A ring has to keep the rear ball bearing of a gearbox output shaft 11 mm behind the gear wheel's hub. It turns with them at 136 rpm, in oil splash.

What it touches, in mm:
- Shaft: 20.01 diameter. The ring must slide on by hand.
- Wheel hub, in front: 38 outside, bore 22, with one 6 wide keyway that reaches 13.8 from the axis.
- Bearing, behind: the inner ring has a 20 bore and measures 27 over its shoulder. The cage and the standing outer ring lie outside that.

Gear thrust of up to 200 N passes through the ring from hub to bearing. We need 5,000 a year, one for each gearbox.

The ring passes 200 N from a gear hub to a bearing's inner ring and sets the distance between them. It is turned from C45 tube, with its two end faces parallel so that the bearing is not pushed askew.

The length is 11 mm, as the gap demands. The bore is 20.1 mm, 0.09 mm over the shaft, so it slides on by hand.

The outside is 27 mm, level with the shoulder of the bearing's inner ring. A larger ring would reach over the cage. A much smaller one would lose its hold on the hub, whose bore already takes away everything inside 22 mm. Between 22 and 27 mm, less the keyway, about 177 mm² remains in contact. The thrust presses on it with 200 / 177 = 1.1 MPa.

The part in CadQuery (millimetres):

```python
"""Spacer."""

import cadquery as cq

BEARINGS = {6005: (25, 47, 12), 6004: (20, 42, 12), 6201: (12, 32, 10), 6202: (15, 35, 11)}  # ISO 15: bore, outside, width
LEDGE_X = 94
PLATE_T = 8
PLATE_LIP = 3
SEAT_X = LEDGE_X + PLATE_T - PLATE_LIP  # the rear bearings end here
SPACER_X, SPACER_D, SPACER_BORE = 76, 27, 20.1
SPACER_L = SEAT_X - BEARINGS[6004][2] - SPACER_X

result = cq.Workplane("XY").circle(SPACER_D / 2).circle(SPACER_BORE / 2).extrude(SPACER_L)
```
